Cranks turn the fingers of an electric gripper. They work in pairs, one on each face of the gripper's body.

- Inner end: turns on a Ø6 pin fixed to a neighbouring link, by about 16° relative to the pin.
- Outer end: 41.4 mm away, clamped by an M4 screw against the end of a Ø6 pin.
- Space between the body's face and the neighbouring link: 3.6 mm, and the crank must run free in it.
- Load: a pair carries 620 N in tension with the jaws shut and at full force.
- It runs dry, indoors.
- 800 a year.

The load is a straight pull between two pins, so a flat bar with round ends does the job. I laser cut it from 3.04 mm 6061 sheet, which leaves about 0.56 mm of the 3.6 mm gap for running play. The cut edges are tumbled, and the holes are reamed in a jig so that the two cranks of a pair match.

The bar is 11 mm wide. The inner hole is Ø8 for a thin sintered bronze bush, as the joint runs dry. This is also the weakest place: half of 620 N on (11 − 8) × 3.04 = 9.1 mm² is 34 MPa, which 6061-T6 bears easily. On a bush 3 mm long the pin presses with 310 / 18 = 17 MPa, acceptable for slow swinging.

The outer hole is Ø4.1, a close fit on the M4 screw. The plate is clamped against the pin's end there, so the pin turns with the crank and no bush is needed.

The part in FreeCAD (millimetres):

```python
"""Rocker."""

import FreeCAD as App
import Part
from FreeCAD import Vector

CRANK = Vector(41, 5.5, 0)
LINK_R = 5.5
LINK_T = 3.04
BUSH_D = 8


def bar(a, b, radius):
    """A flat link through the points, with round ends."""
    along = (b - a).normalize() * radius
    side = Vector(-along.y, along.x, 0)
    return Part.Face(Part.Wire([
        Part.LineSegment(a - side, b - side).toShape(),
        Part.Arc(b - side, b + along, b + side).toShape(),
        Part.LineSegment(b + side, a + side).toShape(),
        Part.Arc(a + side, a - along, a - side).toShape(),
    ]))


def rocker_holes():
    return [
        Part.makeCylinder(d / 2, LINK_T + 2, p - Vector(0, 0, 1))
        for p, d in ((Vector(), BUSH_D), (CRANK, 4.1))
    ]


def make_rocker():
    """The crank: it swings on the neighbouring link's pin, at the origin, and is clamped to the pin at its outer end."""
    rocker = bar(Vector(), CRANK, LINK_R).extrude(Vector(0, 0, LINK_T))
    return rocker.cut(rocker_holes())


result = make_rocker()
Part.show(result)
```
